Design the lever through which a linear actuator tilts the leg section of a treatment table, from 10° up to 20° down. It is fixed to a level 45 × 45 mm steel tube with 5 mm walls. From the tube's middle, the actuator's 10 mm pin lies 89.5 mm toward the foot and 31 mm down. The actuator comes up from below with a fork whose slot is 10.2 mm wide and reaches 19 mm below the pin, and it pushes with up to 10 kN; 120 tables a year are built, for use indoors.

With 10 kN acting 67 mm in front of the tube, the joint to the tube decides the shape. The lever is cut to hook round the tube's lower front corner, so it is welded to two faces, and the weld does not have to take the bending on the front face alone.

It is laser-cut from 8 mm S355, which enters the 10.2 mm slot with play. At the tube's front face the plate is about 61 mm deep. The stress there is 10,000 × 67 / (8 × 61² / 6) = 135 N/mm².

From there it tapers to an eye of 12.5 mm radius with a 10.2 mm hole. The lower edge leaves the eye almost level, about 12.5 mm under the pin. It therefore stays inside the fork's 19 mm slot over the whole swing.

The part in build123d (millimetres):

```python
"""Yoke lever."""

import math
from build123d import *

PLATE = 8
EYE_D, EYE_R = 10.2, 12.5  # lugs for the actuators' 10 mm clevis pins
YOKE_TUBE = (45, 45, 5)
POST_TUBE = (30, 60, 3)
POST_X = 155
YOKE_X = POST_X - (POST_TUBE[0] + YOKE_TUBE[0]) / 2
YOKE_Z = 626
LEVER_Y, LEVER_BELLY = -149.5, (150, 610, 30)  # x, z and radius of the lever's lower edge
FLEX_HEAD = (207, LEVER_Y, 595)


def wrapped(*circles):
    """An outline stretched anticlockwise round circles (x, y, radius); a negative radius is a hollow."""
    spans = []
    for (x0, y0, r0), (x1, y1, r1) in zip(circles, circles[1:] + circles[:1]):
        out = math.atan2(y1 - y0, x1 - x0) - math.acos((r0 - r1) / math.hypot(x1 - x0, y1 - y0))
        normal = Vector(math.cos(out), math.sin(out))
        spans.append((Vector(x0, y0) + normal * r0, Vector(x1, y1) + normal * r1))
    with BuildSketch() as outline:
        with BuildLine():
            for (a, b), (c, _) in zip(spans, spans[1:] + spans[:1]):
                Line(a, b)
                if (c - b).length > 1e-6:
                    TangentArc(b, c, tangent=b - a)
        make_face()
    return outline.sketch


def tube_seat():
    """The yoke tube's place in the plates that are welded under it and to its front, about its middle."""
    with BuildSketch() as seat:
        with Locations((YOKE_TUBE[0] / 2, -YOKE_TUBE[1] / 2)):
            RectangleRounded(2 * YOKE_TUBE[0], 2 * YOKE_TUBE[1], YOKE_TUBE[2], align=(Align.MAX, Align.MIN))
    return seat.sketch


half = YOKE_TUBE[0] / 2
eye, belly = [(x - YOKE_X, z - YOKE_Z, r) for x, z, r in ((*FLEX_HEAD[::2], EYE_R), LEVER_BELLY)]
with BuildPart() as lever:
    with BuildSketch(Plane.XZ):
        add(wrapped(eye, (half + 2, half - 10, 4), (0, half - 6, 0), (10 - half, -half - 2, 4), belly))
        add(tube_seat(), mode=Mode.SUBTRACT)
        with Locations(eye[:2]):
            Circle(EYE_D / 2, mode=Mode.SUBTRACT)
    extrude(amount=PLATE / 2, both=True)

result = lever.part
```
